Turning a knob at the back of a rice machine must swing a lever at the front by 18° either way and leave it where it was set. This shaft joins the two. Distances run along it from the lever's inner face. The lever fills -8 to 0 and has a 5 mm bore. Bearing blocks with 6.1 mm bores stand from 2.4 to 10.4 and from 201.3 to 209.3. Between lever and first block sits a wave spring, 6.4 mm inside and 12 mm outside, which gives 60 N when 2.4 mm long. The knob has a 6.05 mm bore, begins at 213.3 and has its M3 set screw at 219.3; the lever's M3 screw is at -4.

The lever is 31 mm long and holds up about 0.1 kg. Damp air is possible. We need 200 a year.

The spring's friction is what holds the setting, so the rod's main task is to keep that spring at 2.4 mm. It is turned from stainless 303, 6 mm in diameter and 235 mm long.

At the lever it steps down to 5 mm. The lever lies against this step, and a clip in a groove at 10.4 mm bears on the far side of the first block. Step and clip set the spring's length, and the lever's set screw holds the lever there against the spring's push. With a friction of 0.2 at a mean radius of 4.6 mm, 60 N resists with 55 N mm, while 0.1 kg on the lever pulls with 30.

To turn the lever takes some 0.14 N m at most. That twists the long rod by under 0.2°, about 0.1 mm at the lever's end, so the knob feels direct.

Each end has a flat 0.5 mm deep for its set screw. Both flats face the same way, so lever and knob line up without a gauge.

The part in CadQuery (millimetres):

```python
"""Cross rod, along Z from its lever end: the lever's inner face, from which the brief measures, is at z = 9.7.
The y values and rod_ends are places in the machine, where that face is at -113.3."""

import cadquery as cq

sensor_y = -105
rod_d = 6
rod_ends = (-123, 112)
yoke_front = 8
rod_block, rod_block_y, rod_step, rod_flat = (24, 8, 13), (-106.9, 92), 5, 0.5
lever_y = sensor_y - yoke_front - 0.3
edge = 0.15

rod_clip_y = rod_block_y[0] + rod_block[1] / 2
rod_l = rod_ends[1] - rod_ends[0]
lever_z = lever_y - rod_ends[0]
clip_z = rod_clip_y - rod_ends[0]
rod_flats = ((0, 9, rod_step / 2 - rod_flat), (rod_l - 11, rod_l, rod_d / 2 - rod_flat))  # from, to, and how far from the axis

# The thin core shows as the lever's step and as the floor of the clip groove
rod = cq.Workplane("XY").circle(rod_step / 2).extrude(clip_z + 0.75).faces("<Z").edges().chamfer(edge)
for low, high in ((lever_z, clip_z), (clip_z + 0.75, rod_l)):
    rod = rod.union(
        cq.Workplane("XY", origin=(0, 0, low)).circle(rod_d / 2).extrude(high - low).edges("%CIRCLE").chamfer(edge)
    )

for low, high, left in rod_flats:
    rod = rod.cut(
        cq.Workplane("XY", origin=(0, -left - rod_d / 2, low)).box(rod_d, rod_d, high - low, centered=(True, True, False))
    )

result = rod
```
